- Friction plate between a coil spring and a turning oak link. It must stay still while the link turns, or it would drag the nut behind the spring loose.
- Datum: the pivot's axis. The pivot is 8 mm, with two flats 6.4 mm apart that run from 1 mm inside the link to beyond the plate.
- Link: round eyes of 35 and 38 mm, with an 8.3 mm bore that opens to 9.3 mm at the surface.
- Spring: 12 or 13 mm outside diameter, up to 120 N.
- Friction should act at a mean radius of about 11 mm. The plate takes up to 0.48 N m.
- Turning play on the pivot: under 2 degrees.
- It must slide along the flats as the oak shrinks.
- Indoor use against bare oak.
- 20 a year, two in each arm.

A mean friction radius of about 11 mm on a 35 mm eye leads to an outside diameter of 31.75 mm: from the 9.3 mm mouth of the bore outward, the mean comes to 11.3 mm. Stainless 304 sheet, 1.9 mm thick, resists the oak and spreads the spring's force.

The disc is laser-cut with a pilot hole. A laser edge isn't true enough for the key, so the hole is milled to 8.3 × 6.45 mm. The 0.05 mm of play lets the plate slide and allows 1.2 degrees of turning. The flats on an 8 mm pivot are 4.8 mm wide, so 0.48 N m puts about 100 N on their edges.

The hole's corners have a radius of 1.75 mm, which a 3.5 mm cutter can make and which just clears the edges of the pivot's flats. A 0.3 mm lead-in on the link's side helps the plate onto them.

The model, in CadQuery:

```python
"""Keyed washer. The hole's lead-in faces the link."""

import cadquery as cq

WASHER_D = 31.75
KEY_AF, KEY_PLAY = 6.4, 0.05                     # two flats hold the washer to 1.2 deg, which the spring takes up by twisting
KEYED_T, KEYED_SLOT = 1.9, 8.3                   # that washer, and its milled hole along the flats
SLOT_R = 1.75                                    # corners of that hole
BREAK = 0.3

slot = (
    cq.Workplane("XY")
    .rect(KEYED_SLOT, KEY_AF + KEY_PLAY)
    .extrude(KEYED_T)
    .edges("|Z")
    .fillet(SLOT_R)
)

plate = cq.Workplane("XY").circle(WASHER_D / 2).extrude(KEYED_T).cut(slot)

# lead-in around the hole, on the underside
hole_edges = cq.selectors.BoxSelector(
    (-KEYED_SLOT, -KEYED_SLOT, -BREAK), (KEYED_SLOT, KEYED_SLOT, BREAK), boundingbox=True
)
result = plate.faces("<Z").edges(hole_edges).chamfer(BREAK)
```
